This shaft joins a small motor's rotor to the first sun gear in a robot's leg joint, at up to 0.6 Nm and about 2,400 rpm. Measured from its gear end, two 5 × 9 × 3 mm ball bearings carry it from 0 to 6 mm, and the rotor's cup, bored 6.2 mm, sits from 7.2 mm onward. The sun gear's knurled 3.43 mm shank is pressed 5 mm into the gear end. A 2 mm spindle, turning with the slow output, must run through the middle without touching; on it sits a magnet holder with a 3.2 mm neck from 11 to 13.5 mm and a 5.4 mm head beyond. Yearly need: 1,800.

The spindle and the sun's shank call for a hollow shaft, bored 3.4 mm. The bearings then leave a wall of only 0.8 mm at the journal, so it is turned from 42CrMo4 steel. At 0.6 Nm the journal sees about 32 MPa in shear.

The journal measures 4.98 mm and the rotor's seat 6.18 mm, each with 0.02 mm for retaining compound. The step between them, 6 mm from the gear end, locates the bearings. Journal and bore are cut in one chucking, so that sun and bearings share an axis.

A 3.4 mm bore would clear the holder's neck by just 0.1 mm. The last 2.5 mm is therefore opened to 4.4 mm, which leaves 0.6 mm all round. The shaft ends at 13 mm, 0.5 mm short of the holder's head.

The model, in CadQuery:

```python
"""Leg rotor shaft. Its gear end lies at z = 3, and it runs down from there to z = -10."""

import cadquery as cq

GEAR_FLOOR, MOTOR_TOP, COIL_END = 3, 1, 1.5
SHAFT_D = 5
SHAFT_SEAT = 6.2
SHAFT_BORE = 3.4
ROTOR_BEARING = (5, 9, 3)  # MR95ZZ; the pair is bonded under a light axial preload
BOARD_GAP = 2.5
MAGNET = 1.5
HOLDER_FLOOR = 0.5
HOLDER_SHANK = 2.5
HOLDER_GAP = 0.5
SHAFT_RELIEF = 4.4
BOND = 0.02
LEAD_IN = 0.3

stack = 10

stack_end = MOTOR_TOP - COIL_END - stack
case_end = stack_end - COIL_END - BOARD_GAP
magnet_z = case_end + 2
spindle_z = magnet_z + MAGNET + HOLDER_FLOOR
shaft_end = spindle_z + HOLDER_GAP

shoulder = GEAR_FLOOR - 2 * ROTOR_BEARING[2]

result = (
    cq.Workplane("XY", origin=(0, 0, shaft_end))
    .circle((SHAFT_SEAT - BOND) / 2)
    .extrude(shoulder - shaft_end)
    .faces("<Z").edges().chamfer(LEAD_IN)
    .faces(">Z").workplane()
    .circle((SHAFT_D - BOND) / 2)
    .extrude(GEAR_FLOOR - shoulder)
    .faces(">Z").edges().chamfer(LEAD_IN)
    .faces(">Z").workplane()
    .hole(SHAFT_BORE)
    .faces("<Z").workplane()
    .hole(SHAFT_RELIEF, HOLDER_SHANK)
)
```
